Between a drone's speed controller and the aluminium motor base below it we need something that passes heat but no current. The board runs at up to 50 V; its losses in hover are about 8 W.

Datum: rotor axis, x outward along the arm.
- Board: 60 mm across, 9 mm centre hole, soldered points on its underside. Two M2.5 screws at radius 26.8, at 45° and 225°, clamp it.
- Base: flat, in a recess 62 mm across, with a 15 mm bearing bore in the middle. The board's underside is to sit 0.5 mm above it.
- The motor shaft's end turns in that bore. Its washer, 8 mm across, stands 0.2 mm above the base, and a smaller screw head reaches on into the board's centre hole.
- Four M3 motor screws pass at radius 22, at 45° to the x axis.
- Three phase leads pass at radius 24, at −90°, 0° and 90°, through 4 mm holes in the base.
- Plug pins reach below the board into a slot in the base: 11 x 6 mm overall and 1.5 mm deep, long way along x, centred on (9.1, −9.3).

400 a year; vibration throughout.

Heat and insulation together point to ceramic-filled silicone sheet. It is soft enough to settle round solder points, and unlike paste it starts from a certain thickness between 50 V and bare aluminium. But each point takes its height from that thickness, and one of 0.5 mm can reach the metal. So points that lie on the pad may stand out 0.2 mm at most, which leaves 0.3 mm, and the sheet is bought with a glass-fibre carrier, which resists piercing. Nothing but the pad stops the two M2.5 screws: they are turned only until the board lies flat on it, and held by thread lock.

At 0.5 mm it fills the given gap. Over the 2,500 mm² or so that touch the base and at 3 W/m K the resistance is 0.0005/(3 x 0.0025) = 0.07 K/W, so 8 W costs half a degree. A thicker pad would leave more under the solder points, but would lift the board above its 0.5 mm.

The pad covers the whole 60 mm board, with the same 9 mm centre hole. The shaft's washer turns in it with 0.5 mm to spare all round, and the M2.5 screws keep the pad centred to 0.1 mm. Its screw holes are 3.6 and 2.7 mm, close to the screws, so little area is lost. Round the phase leads the holes are 5 mm, 0.5 mm wider all round than those in the base, so that the potting can reach the metal. A slot of 11 x 6 mm leaves the plug's pins free. There only air insulates them: it is 2 mm from the board to the slot's floor, so the pins must be cut to end no more than 1 mm below the board.

A laser cuts it from sheet; a die would have to be paid for and altered with each change of the board.

The model, in build123d:

```python
"""Thermal pad."""

import math
from build123d import *

MOTOR_SCREW_R = 22
PHASE_R = 24
PHASE_HOLE_D = 4
PLUG_RELIEF = (6, 1.5)
ESC_D = 60
ESC_SCREW_R = 26.8
PAD_T = 0.5
ESC_POWER = (9.1, -9.3)
XT30 = (5, 11)
DOWN = (Align.CENTER, Align.CENTER, Align.MAX)


def sin(angle):
    return math.sin(math.radians(angle))


def cos(angle):
    return math.cos(math.radians(angle))


def circle_of(radius, count, start=0):
    return [(radius * cos(start + 360 * k / count), radius * sin(start + 360 * k / count)) for k in range(count)]


def bore(places, diameter, depth):
    """Flat-bottomed holes, down the z of each place."""
    with Locations(*places):
        Cylinder(diameter / 2, depth, align=DOWN, mode=Mode.SUBTRACT)


MOTOR_SCREWS = circle_of(MOTOR_SCREW_R, 4, 45)
ESC_SCREWS = circle_of(ESC_SCREW_R, 2, 45)
PHASES = circle_of(PHASE_R, 4, -90)[:3]


def at_height(z, spots):
    return [Pos(x, y, z) for x, y in spots]


def plug_relief():
    """Room under the pins of the speed controller's supply plug."""
    with BuildSketch() as relief:
        with Locations(ESC_POWER):
            SlotCenterToCenter(XT30[0], PLUG_RELIEF[0])
    return relief.sketch


def esc_plan():
    with BuildSketch() as plan:
        Circle(ESC_D / 2)
        Circle(4.5, mode=Mode.SUBTRACT)
        for spots, diameter in ((MOTOR_SCREWS, 3.6), (ESC_SCREWS, 2.7)):
            with Locations(*spots):
                Circle(diameter / 2, mode=Mode.SUBTRACT)
    return plan.sketch


with BuildPart() as pad:
    extrude(esc_plan(), PAD_T)
    bore(at_height(PAD_T, PHASES), PHASE_HOLE_D + 1, PAD_T)
    extrude(plug_relief(), PAD_T, mode=Mode.SUBTRACT)

result = pad.part
```
